This is the turning part of a butterfly valve, disc and stems, for 25% glycol at up to 66 °C. From the disc's centre, along the stem axis: a rubber seat with a 70.1 mm bore, 7 mm thick; a lower bush from 42 to 58 mm; an upper bush from 42 to 68 mm, both with 18.1 mm bores; a fixed plate with an 18.8 mm hole up to 72.5 mm; and the lever's 14.1 mm square socket from 73.5 to 105.5 mm. An M6 screw from above holds the lever down. Shut, the disc bears 10 bar; the lever may put in 35 N·m. 400 a year are needed.

One piece of 316 carries both the pressure and the torque. It is investment cast with stock on the rim and stems, then turned; the square is milled and the rim polished.

The rim is 71.3 mm across and presses 0.6 mm into the seat. The 8 mm plate has a rounded edge whose crown is turned to a sphere about 4 mm wide, so it wipes into the rubber without a sharp corner. A 23 mm rib along the axis stiffens the plate.

At 10 bar the disc takes 4.0 kN, half at each bush. The upper bush is the longer, with its middle 55 mm from the centre, so the stem bends most where it leaves the disc on that side: 2000 × 20.5/(π × 18³/32) = 72 MPa. The 14 mm square sees 35 000/(0.208 × 14³) = 61 MPa, slightly more for its clipped corners. It starts level with the top of the fixed plate, and its end is tapped M6.

The centre hole in the stem's foot has a 60° countersink, 4 mm across, to match a standard lathe centre. In a 90° one the centre would bear only on the edge of the 2 mm hole.

The part in FreeCAD (millimetres):

```python
"""Disc 76."""

import math

import FreeCAD as App
import Part
from FreeCAD import Vector


class Tube:
    def __init__(self, od, wall):
        self.od, self.wall = od, wall


T76 = Tube(76.1, 3)
BODY_RIM = 36.5
FLAT = 3
SEAT_T = 7
SQUEEZE = 0.6
STEM_D, SQUARE, STEM_TAP, DISC_T, DISC_HUB, CROWN = 18, 14, 14, 8, 23, 0.5
LOWER_BUSH = 16
PLATE_T = 4
STEM_TOP = 37

X = Vector(1, 0, 0)


def bore(t):
    """Inside radius of a tube."""
    return t.od / 2 - t.wall


def body_sizes(t):
    """Radii of the seat's pocket and of the rim, and the height of the flat under the notch plate."""
    return bore(t) + SEAT_T, bore(t) + BODY_RIM, bore(t) + BODY_RIM - FLAT


def stem_ends(t):
    """x of the stem's foot, of the start of its square, and of its top."""
    pocket, _, flat = body_sizes(t)
    return -pocket - LOWER_BUSH, flat + PLATE_T, flat + STEM_TOP


def disc_blank(t, stock=0):
    """Plate, rib and stems. The plate's edge is a full round, whose crown is turned to a sphere and polished."""
    (foot, _, top), r = stem_ends(t), bore(t) + SQUEEZE
    edge, half = r + CROWN, DISC_T / 2
    lower, upper = Vector(edge - half, 0, -half), Vector(edge - half, 0, half)
    sides = Part.makePolygon([upper, Vector(0, 0, half), Vector(0, 0, -half), lower])
    crown = Part.Arc(lower, Vector(edge, 0, 0), upper).toShape()
    profile = Part.Face(Part.Wire(sides.Edges + [crown]))
    plate = profile.revolve(Vector(0, 0, 0), Vector(0, 0, 1), 360)
    rib = Part.makeCylinder(DISC_HUB / 2, 2 * t.od, Vector(-t.od, 0, 0), X)
    ball = Part.makeSphere(r + stock, Vector(0, 0, 0), X)
    stem = Part.makeCylinder(STEM_D / 2 + stock, top - foot, Vector(foot, 0, 0), X)
    blank = plate.fuse(rib).removeSplitter()
    # where the rib meets the plate
    joint = [
        e for e in blank.Edges
        if DISC_HUB / 2 - 1.5 < abs(e.CenterOfMass.y) < DISC_HUB / 2 + 0.5
    ]
    return blank.makeFillet(3, joint).common(ball).fuse(stem).removeSplitter()


t = T76

foot, square, top = stem_ends(t)
around_square = Part.makeCylinder(STEM_D, top - square, Vector(square, 0, 0), X).cut(
    Part.makeBox(top - square, SQUARE, SQUARE, Vector(square, -SQUARE / 2, -SQUARE / 2))
)
tap = Part.makeCylinder(6 / 2, STEM_TAP, Vector(top, 0, 0), -X)  # M6
# for the lathe's centre
centre = Part.makeCylinder(2 / 2, 4, Vector(foot, 0, 0), X)
countersink = Part.makeCone(4 / 2, 0, 4 / 2 / math.tan(math.radians(60 / 2)), Vector(foot, 0, 0), X)

disc = disc_blank(t).cut(around_square).cut(tap).cut(centre.fuse(countersink)).removeSplitter()

result = disc
Part.show(result)
```
